- A tie inside a motor's ball: it pulls the output shaft down towards the bottom of the bowl, and so clamps the ball together.
- Datum: ball centre, z up along the shaft.
- Bowl: a flat floor at z = −27 with an M6 thread, 12.5 mm deep, on the axis.
- Shaft: its lower end stands at z = −20 and has an M8 thread that runs 14 mm up.
- Order: this part goes into the open bowl first, from above, with a screwdriver, to 3 N·m and with medium threadlocker. The shaft is then screwed on to 3 N·m, unseen. The tie mustn't turn deeper into the bowl.
- Pull: about 1,900 N from that tightening.
- It sits under a magnetic core and should be non-magnetic.
- 5 a year.

Two threads of different size on one axis call for a stepped stud. It is turned from stainless 303, which doesn't draw flux from the core.

The M8 part starts at the bowl's floor, and its larger end lands there. That gives the stud a definite stop, so tightening the shaft can't drive it deeper. The M6 part reaches down to z = −38, with a 4.6 mm relief, 1.5 mm long, under the step so that it seats fully.

That relief is the weakest section, and seating the stud loads it more than the shaft's pull does. 3 N·m on M6 pulls about 2,500 N, which over 16.6 mm² is 150 MPa. About half of that torque also twists the relief, with 78 MPa of shear: together some 200 MPa. Annealed 303 yields at about 240 MPa, so the relief holds, but the stud mustn't be tightened harder. The shaft's 1,900 N is less than the force of the step on the floor, so it mostly relieves the step and adds little here.

The top is at z = −9. This puts 11 mm of M8 thread in the shaft and leaves 3 mm before the shaft's thread ends, so the stud never bottoms before the joint is tight.

A slot, 1.5 mm wide and deep, takes the screwdriver. Both ends are chamfered to start the threads unseen.

The model, in CadQuery:

```python
"""Central stem. A stud that ties the output shaft to the bottom of the bowl."""

import cadquery as cq

CAVITY_Z = 27
STEM_THREAD = 8
STEM_TOP = -9
STEM_TIP_THREAD = 6
STEM_TIP = -38
STEM_CHAMFER, STEM_RELIEF_D, STEM_RELIEF, STEM_SLOT_W, STEM_SLOT_H = 0.8, 4.6, 1.5, 1.5, 1.5

thread, tip, relief = STEM_THREAD / 2, STEM_TIP_THREAD / 2, STEM_RELIEF_D / 2
stem = (
    cq.Workplane("XZ")
    .polyline([
        (0, STEM_TIP),
        (tip - STEM_CHAMFER, STEM_TIP),
        (tip, STEM_TIP + STEM_CHAMFER),
        (tip, -CAVITY_Z - STEM_RELIEF),
        (relief, -CAVITY_Z - STEM_RELIEF),
        (relief, -CAVITY_Z),
        (thread, -CAVITY_Z),
        (thread, STEM_TOP - STEM_CHAMFER),
        (thread - STEM_CHAMFER, STEM_TOP),
        (0, STEM_TOP),
    ])
    .close()
    .revolve(360, (0, 0, 0), (0, 1, 0))
)
slot = (
    cq.Workplane("XY", origin=(0, 0, STEM_TOP))
    .rect(2 * STEM_THREAD, STEM_SLOT_W)
    .extrude(-STEM_SLOT_H)
)

result = stem.cut(slot)
```
